We need a holder for the white headlamp on the nose of a toy drone. The lamp is a 5 mm LED without a flange, 3 V and 20 mA, with legs 2.54 mm apart. It looks straight forward, and its two wires must not touch or be swapped.

Take the middle of the holder as datum, y aft and z up. Two lugs of the upper shell flank it. Between them is a round seat across the nose, 8.5 mm in diameter and 11.3 mm long, and the holder should fill it so that it looks like a small crosswise drum. Behind, a flat ledge lies at z -2.9, with an upright peg of 2 mm at y 9. A post of the upper shell comes down over the peg to z -0.3. The wires run aft above the ledge. Loads are only handling and knocks. Quantity: 100,000 a year.

The shell already offers a seat, a peg and a post above it, so the holder can be trapped without a screw. It is a single ABS injection moulding.

The drum is 8.2 mm across, which leaves 0.15 mm all round in the seat. It is 11 mm long at the rims of its faces and 11.2 mm at their middles, which leaves 0.05 mm at each end. Its middle is 0.5 mm smaller in diameter, so two bands show at the ends.

A tongue 2.5 mm thick runs aft on the ledge, with a 2.1 mm hole for the peg. Its top lies at z -0.4, 0.1 mm under the post, so the closed shell holds it down and the peg stops it turning.

The LED sits in a 5.05 mm bore from the front, where it is glued. Behind it each leg has its own 1.2 mm hole. The 1.3 mm of plastic between the holes keeps the legs apart and each wire on its side. The mould parts through the drum's axis, and one slide forms the bore and both holes.

The holes are alike, and the round LED also goes in half a turn round, which leaves the lamp dark. So the tongue's top has a sunk plus sign behind the right-hand hole (x -1.5, y 5.8), 1.5 mm across and 0.2 mm deep, for the long leg and the red wire. A mark can be overlooked, so each lamp is lit by its wires, red to plus, before it is glued.

The model, in CadQuery:

```python
"""Lamp barrel. Drawn about its own axis; the tongue behind goes over the peg on the ledge (CHIN_Z)."""

import math
import cadquery as cq

SIDES = (1, -1)
DRAFT = math.tan(math.radians(0.6))
LAMP_Y = -56.5
LAMP_Z = 43.9
LAMP_D = 8.2
LAMP_HALF = 5.5
LAMP_PEG_Y, CHIN_Z = -47.5, 41
LAMP_LEG_PITCH, LAMP_LEG_HOLE = 2.54, 1.2  # for the legs of a 5 mm LED (T-1 3/4)
PLUS_AT, PLUS_SIZE, PLUS_DEEP = (-1.5, 5.8), 1.5, 0.2  # marks the hole for the long leg and the red wire


def rod(steps):
    """A solid of revolution about Y through steps of (height, diameter)."""
    profile = [(0, steps[0][0]), *((d / 2, y) for y, d in steps), (0, steps[-1][0])]
    return cq.Workplane("XY").polyline(profile).close().revolve(360, (0, 0), (0, 1))


def post(root, tip, d):
    """A boss, or the core pin of a hole, with draft; d at its tip."""
    return rod([(root, d + 2 * abs(tip - root) * DRAFT), (tip, d)])


def lamp_seat(reach=6):
    """With a hole for each leg."""
    seat = post(-reach, 0.3, 5.05)
    for side in SIDES:
        seat = seat.union(post(0, 4.6, LAMP_LEG_HOLE).translate((side * LAMP_LEG_PITCH / 2, 0, 0)))
    return seat


reach, under = LAMP_PEG_Y - LAMP_Y, CHIN_Z - LAMP_Z
radius = LAMP_D / 2

barrel = (
    cq.Workplane("XY")
    .polyline([
        (-LAMP_HALF - 0.1, 0), (-LAMP_HALF - 0.1, 0.8), (-LAMP_HALF, radius - 0.3), (-LAMP_HALF + 0.3, radius),
        (-3.4, radius), (-3.2, radius - 0.25), (3.2, radius - 0.25), (3.4, radius),
        (LAMP_HALF - 0.3, radius), (LAMP_HALF, radius - 0.3), (LAMP_HALF + 0.1, 0.8), (LAMP_HALF + 0.1, 0),
    ])
    .close()
    .revolve(360, (0, 0), (1, 0))
)
barrel = barrel.union(rod([(-5.4, 7), (-1, 7.4)]))

tongue = (
    cq.Workplane("XY", origin=(0, (1 + reach + 2.4) / 2, under))
    .rect(5.6, reach + 1.4)
    .extrude(2.5)
    .edges("|Z")
    .fillet(0.8)
)
peg_hole = cq.Workplane("XY", origin=(0, reach, under - 1)).circle(2.1 / 2).extrude(2 - under)
barrel = barrel.union(tongue).cut(lamp_seat()).cut(peg_hole)

for wide, long in ((PLUS_SIZE, 0.4), (0.4, PLUS_SIZE)):  # the plus sign, sunk in the tongue's top
    barrel = barrel.cut(
        cq.Workplane("XY", origin=(*PLUS_AT, under + 2.5 - PLUS_DEEP)).rect(wide, long).extrude(PLUS_DEEP + 0.5)
    )

result = barrel
```
